- This part joins the tops of two columns on a filling machine's mast and carries the screw that raises the nozzle.
- Datum: midway between the columns, on their top faces.
- Columns: 25 mm across, at x ±83, each with an M8 thread in its top.
- Lift screw: vertical on the datum, with a 10 mm journal. It turns in a bought plastic bush, 12 mm outside and 14 long under a flange 18 across and 1 thick. The bush is pressed in from above.
- A handwheel's hub rests on that flange. A set collar, 20 mm across, runs 0.2 mm below the column tops and stops the screw from rising.
- Load: if the nozzle is wound down onto an obstacle, 50 N of hand force on the wheel's grip, 33 mm out, pushes the screw up with at most 1.3 kN, if only its M12 thread rubs (friction 0.15).
- Room at 10 to 35 °C, machine wiped down.
- Quantity: 300 a year.

A flat bridge is enough here: it ties two columns 166 mm apart and takes the lift screw's thrust in its middle. I mill it from 6061 plate, with the bush's seat reamed to 12 mm for the press fit, and anodise it.

The thickness is 15 mm. That holds the bush's 14 mm sleeve completely, so the collar below bears on the plate and cannot push the bush out. It also carries the load. Across the bush's hole, 1300 N · 166 mm / 4 = 54 N m on a section of (40 - 12) · 15² / 6 = 1050 mm³ gives 51 MPa, far below the alloy's yield.

At 206 x 40 mm the plate covers the columns with 7.5 mm to spare all round. Each column takes one M8 screw in a 9 mm hole, whose play lets the plate settle on both threads. The heads lie flush in counterbores 8 mm deep, with 7 mm of plate under them.

The part in FreeCAD (millimetres):

```python
"""Head plate."""

import FreeCAD as App
import Part
from FreeCAD import Vector

COLUMN_SPAN = 166
LIFT_BUSH_D = 12
MAST_PLATE_T, HEAD_PLATE_L, HEAD_PLATE_W = 15, 206, 40
SIDES = (-1, 1)
COLUMNS = [(side * COLUMN_SPAN / 2, 0) for side in SIDES]

plate = Part.makeBox(HEAD_PLATE_L, HEAD_PLATE_W, MAST_PLATE_T,
                     Vector(-HEAD_PLATE_L / 2, -HEAD_PLATE_W / 2, 0))
corners = [e for e in plate.Edges if abs(e.BoundBox.ZLength - MAST_PLATE_T) < 0.01]
plate = plate.makeFillet(3, corners)

holes = [Part.makeCylinder(LIFT_BUSH_D / 2, MAST_PLATE_T)]
for x, y in COLUMNS:
    holes.append(Part.makeCylinder(4.5, MAST_PLATE_T, Vector(x, y, 0)))
    holes.append(Part.makeCylinder(7, 8, Vector(x, y, MAST_PLATE_T - 8)))

for hole in holes:
    plate = plate.cut(hole)

result = plate.removeSplitter()
Part.show(result)
```
